The side cover over the encoder batteries in a welding robot's base must keep out water jets and grinding dust (IP65), and it comes off whenever the cells are changed. The flat cover is screwed down metal to metal on a face with a rebate of 92 × 114 mm, 2 mm deep, with 16 mm corner radii, round a window of 76 × 98 mm with 8 mm radii on the same centre; its four M5 screws stand on the corners of a 92 × 114 mm rectangle. We need 300 seals a year to fill that rebate.

The cover seats on metal, so the rebate alone sets the squeeze. Closed-cell foam 3 mm thick is pressed to 2 mm, by a third, which four screws and a thin cover can manage; solid rubber would need far more force and bow the cover between them.

The outline is 91 × 113 mm with 15.5 mm corners, 0.5 mm inside the rebate all round, so it drops in without being stretched. The opening matches the window. Outer and inner corner arcs share their centres, so the band is 7.5 mm wide everywhere, corners included.

The rebate's rounded corners pass inside the screws, so the gasket needs no screw holes and has no leak path there. The flat ring is cut on a steel-rule die, a cheap tool.

The part in OpenSCAD (millimetres):

```openscad
// Battery gasket.

$fn = 96;

FOAM = 3;
HATCH_WINDOW = [76, 98];
HATCH_REBATE = [92, 114];

clearance = 0.5;
outer_r = 15.5;
window_r = 8;
eps = 0.01;

// A centred rectangle with round corners.
module outline(size, r) {
    offset(r = r)
        square([size[0] - 2 * r, size[1] - 2 * r], center = true);
}

module hatch_gasket(thick) {
    difference() {
        linear_extrude(height = thick)
            outline([HATCH_REBATE[0] - 2 * clearance, HATCH_REBATE[1] - 2 * clearance], outer_r);
        translate([0, 0, -eps])
            linear_extrude(height = thick + 2 * eps)
                outline(HATCH_WINDOW, window_r);
    }
}

hatch_gasket(FOAM);
```
